In the second planetary stage of an AGV wheel drive, this gear takes up to 7 N m at 500 rpm from the first stage's planet carrier and drives three planets. The planets have 27 teeth of module 0.8 and a 20 degree pressure angle, circle at 18 mm radius and lie between 0 and 10 mm along the axis, with the output disc's face at -0.5 mm; a fixed plate with an 18 mm hole follows at 10.5 to 11.4, and the carrier's front face is at 11.66, with 6 mm of its thickness free to hold the gear before the room kept for the motor's pinion begins. The gear runs in grease, centred only by its planets, and 400 are required yearly.

The planets' pitch radius is 10.8 mm, which leaves 7.2 mm for the sun: 18 teeth at module 0.8. Its 16 mm tips pass through the plate's 18 mm hole.

Peak torque puts 7,000 / 7.2 / 3 = 324 N on each mesh. Over about 9.5 mm of shared width, with a form factor of 0.3, tooth bending is 324 / (9.5 x 0.8 x 0.3) = 142 MPa. Three planets load every tooth three times per relative turn, so wear matters more than bending, and I use 16MnCr5 with case-hardened teeth.

The toothed part is 11.41 mm long and butts against the carrier, which leaves 0.75 mm to the output disc. Behind it a 5.8 mm stub stays inside the 6 mm allowed. The stub is straight-knurled to 10.1 mm and pressed into a 10 mm hole, which carries the torque without a key. Being smaller than the 12.4 mm root diameter, it lets the hob run out past the teeth.

The part in CadQuery (millimetres):

```python
"""Output sun.

z = 0 is the end of the teeth that faces the output disc, 0.25 mm along the brief's axis; z runs toward the carrier.
Names in _Y are stations along the wheel's axle, where the planets start at 38.25.
"""

import math
import cadquery as cq

LEAD = 0.5  # lead-in chamfer on seats, spigots and shaft ends
RING_Y = 38
SUN_TEETH, BACKLASH = 18, 0.04
OUT_MODULE = 0.8
OUT_PLANET_W = 10
END_PLAY = 0.25
PLANET_WASHER_T = 0.5
SUN_STUB_D, SUN_STUB_L, KNURL = 10, 5.8, 0.1
THRUST_T = 0.91
OUT_RING_W = PLANET_WASHER_T + OUT_PLANET_W + END_PLAY
OUT_SUN_Y = RING_Y + PLANET_WASHER_T
IN_RING_Y = RING_Y + OUT_RING_W + THRUST_T
PLANET_CARRIER_Y = IN_RING_Y + END_PLAY
OUT_SUN_W = PLANET_CARRIER_Y - OUT_SUN_Y


def flank(module, teeth, radii, thinner):
    """(radius, half angle) of a 20 degree involute tooth at these radii."""
    pressure, pitch_r = math.radians(20), module * teeth / 2
    base_r = pitch_r * math.cos(pressure)
    involute = lambda angle: math.tan(angle) - angle
    half = (math.pi * module / 2 - thinner) / (2 * pitch_r) + involute(pressure)
    return [(r, half - involute(math.acos(min(base_r / r, 1)))) for r in radii]


def spur_teeth(module, teeth):
    pitch_r = module * teeth / 2
    root_r, tip_r = pitch_r - 1.25 * module, pitch_r + module
    foot_r = max(root_r, pitch_r * math.cos(math.radians(20)))
    side = flank(module, teeth, (root_r, foot_r, pitch_r, tip_r), BACKLASH)
    gear = cq.Workplane("XY")
    for k in range(teeth):
        at = lambda r, angle, k=k: (r * math.cos(angle + k * math.tau / teeth), r * math.sin(angle + k * math.tau / teeth))
        up, down = [at(r, -a) for r, a in side], [at(r, a) for r, a in side]
        gear = gear.lineTo(*up[0]) if k else gear.moveTo(*up[0])
        if foot_r > root_r:
            gear = gear.lineTo(*up[1])
        gear = (
            gear.threePointArc(up[2], up[3])
            .threePointArc(at(tip_r, 0), down[3])
            .threePointArc(down[2], down[1])
        )
        if foot_r > root_r:
            gear = gear.lineTo(*down[0])
    return gear.close()


sun = spur_teeth(OUT_MODULE, SUN_TEETH).extrude(OUT_SUN_W)
spigot = (
    cq.Workplane("XY", origin=(0, 0, OUT_SUN_W))
    .circle((SUN_STUB_D + KNURL) / 2)  # straight knurl
    .extrude(SUN_STUB_L)
    .faces(">Z")
    .edges()
    .chamfer(LEAD)
)

result = sun.union(spigot)
```
